- This rail closes the stern of a robot's upper frame ring. The ring is welded from members 30 mm square outside.
- Side members meet it at right angles, their centre lines 282 mm either side of the middle.
- A water manifold stands on top, on two vertical 10 mm sleeves 20 mm either side of the middle. Its hose can pull astern with 500 N.
- Two sacrificial anodes of 280 g bolt to the stern face, on horizontal 12 mm bosses at 80 and 170 mm either side.
- A 200 g camera hangs below on two vertical 10 mm bosses, 227 and 249 mm left of the middle as seen from ahead.
- Sleeves and bosses are welded through the full depth.
- A 6.35 mm plate is welded along the bow face between the side members, flush with the top.
- Submerged in sea water; 30 needed yearly.

Hose pull is the load that matters. Taken as a beam resting on the side members, the rail sees 500 x 564 / 4 = 71 N m at the middle. A 30 x 30 x 3 mm tube has a modulus of 2,657 mm³, so that is 27 MPa. At the inner anode holes, which weaken the front and back walls, it is about 29 MPa. Both suit welded 6061.

The square corners call for 45° mitres, with 564 mm between them on the centre line. The tube is sawn and then drilled before welding. Holes are 10.2 mm for the sleeves and camera bosses and 12.2 mm for the anode bosses, so each slides in with 0.1 mm all round.

The part in CadQuery (millimetres):

```python
"""Top stern rail. The origin is on the centre line at the right-hand mitre as seen from ahead; x runs left from there, y toward the bow, z up."""

import cadquery as cq

SIDES = (1, -1)
TUBE, TUBE_WALL, TUBE_R = 30, 3, 1
RAIL_X = 282  # centre lines
WELD_GAP = 0.1
RAIL_SLEEVE_D, TRACK_BOSS_D = 10, 12  # welded through the tubes and dressed flush, so that no screw crushes one
MANIFOLD_SCREW_X = 20
STERN_CAMERA_X = -238  # from the middle; negative is left as seen from ahead
BRACKET_SCREW_X = 11
BAR_ANODE_X = 125
BAR_ANODE_SCREW_X = 45

LENGTH = 2 * RAIL_X  # on the centre line
BORE = TUBE - 2 * TUBE_WALL

sleeves = (
    cq.Workplane("XY")
    .pushPoints([(RAIL_X + s * MANIFOLD_SCREW_X, 0) for s in SIDES]
                + [(RAIL_X - STERN_CAMERA_X + s * BRACKET_SCREW_X, 0) for s in SIDES])
    .circle(RAIL_SLEEVE_D / 2 + WELD_GAP)
    .extrude(TUBE, both=True)
)
bosses = (
    cq.Workplane("XZ")
    .pushPoints([(RAIL_X + s * (BAR_ANODE_X + t * BAR_ANODE_SCREW_X), 0) for s in SIDES for t in SIDES])
    .circle(TRACK_BOSS_D / 2 + WELD_GAP)
    .extrude(TUBE, both=True)
)
mitres = (
    cq.Workplane("XY")
    .polyline([(-TUBE, -TUBE), (LENGTH + TUBE, -TUBE), (LENGTH - TUBE, TUBE), (TUBE, TUBE)])
    .close()
    .extrude(TUBE, both=True)
)
bore = cq.Workplane("YZ").workplane(offset=-TUBE).rect(BORE, BORE).extrude(LENGTH + 2 * TUBE)

result = (
    cq.Workplane("YZ")
    .workplane(offset=-TUBE)
    .rect(TUBE, TUBE)
    .extrude(LENGTH + 2 * TUBE)
    .edges("|X")
    .fillet(TUBE_R)
    .cut(bore)
    .intersect(mitres)
    .cut(sleeves)
    .cut(bosses)
)
```
